- When a mower's lifting cradle is at its lowest, each of its arms rests on a steel pin that stands out from a 4 mm chassis wall. This part backs up the wall at the pin.
- Datum: the pin's axis, square to the wall.
- Pin: 30 mm body, with a 20 mm spigot that reaches outward into the wall.
- Arm: its middle lies 20 mm inside the wall's inner face, its near side 17 mm.
- Load: up to 2.6 kN downward from the arm if one pin takes it all.
- Two M8 screws come through the wall from outside, 82 mm behind the pin, 13 and 51 mm below it. They hold a locking plate and need a thread here.
- Room: the wall ends 21 mm ahead of the pin; a thrust pad on the arm, its face 2 mm off the wall, begins 21 mm above it and reaches 44 mm behind it; a pivot boss begins 140 mm behind it.
- Wet and dirty. 600 a year.

A pin in a 4 mm wall has almost nothing to hold it straight. An 8 mm plate welded inside helps twice. The spigot is gripped over 12 mm instead of 4, and the arm now bears only 12 mm from the plate's face, so 2.6 kN makes 31 N m. The arm still passes with 9 mm to spare.

Eight millimetres is also one full diameter of thread for the M8 screws, so no nuts are needed behind the wall, where no spanner would reach.

The plate is S355, lasered flat, then drilled and tapped. It runs from 20 mm ahead of the pin to 96 mm behind it, which takes in both screws and spreads the pin's moment over a long weld. Its top edge stays 1 mm below the thrust pad. That leaves no room for a weld there: with the pad 2 mm off the wall, a 3 mm bead would already touch it. So the top edge stays unwelded from its front end to 50 mm behind the pin. Water would get in behind the plate there, so that seam is filled with paintable sealer, wiped down to 1 mm to clear the pad. The spigot's hole is 20.3 mm, so the pin drops in before welding.

The model, in build123d:

```python
"""Stop doubler. x runs through the plate, y to the mower's rear, z up; the pin's axis lies at y = -174, z = 335."""

import math
from build123d import *

NOSE_Y = -195
FLAG_SCREWS = [(-92, 322), (-92, 284)]
STOP_PIN = (-174, 335)
STOP_PIN_SPIGOT = 20
DOUBLER_T = 8


def outline(corners, radius=0):
    """A closed outline through (u, v) or (u, v, corner radius)."""
    points, stops = [Vector(*c[:2]) for c in corners], []
    for k, corner in enumerate(corners):
        p, r = points[k], corner[2] if len(corner) > 2 else radius
        a, b = (points[k - 1] - p).normalized(), (points[(k + 1) % len(points)] - p).normalized()
        half = math.radians(a.get_angle(b)) / 2
        if r and half < math.radians(89.9):
            stops.append((p + a * (r / math.tan(half)), p + (a + b).normalized() * (r / math.sin(half) - r), p + b * (r / math.tan(half))))
        else:
            stops.append((p,))
    with BuildSketch() as sketch:
        with BuildLine():
            for here, there in zip(stops, stops[1:] + stops[:1]):
                if len(here) == 3:
                    ThreePointArc(*here)
                if (there[0] - here[-1]).length > 1e-6:
                    Line(here[-1], there[0])
        make_face()
    face = sketch.face()
    return face if face.normal_at().Z > 0 else -face


(y, z), (rear, low) = STOP_PIN, FLAG_SCREWS[1]
with BuildPart() as part:
    with BuildSketch(Plane.YZ):
        add(outline([(NOSE_Y + 1, z + 20), (NOSE_Y + 1, z - 32), (rear - 16, low - 14), (rear + 14, low - 14), (rear + 14, z + 20)], 6))
        with Locations(STOP_PIN):
            Circle(STOP_PIN_SPIGOT / 2 + 0.15, mode=Mode.SUBTRACT)
        with Locations(*FLAG_SCREWS):
            Circle(4, mode=Mode.SUBTRACT)
    extrude(amount=DOUBLER_T)

result = part.part
```
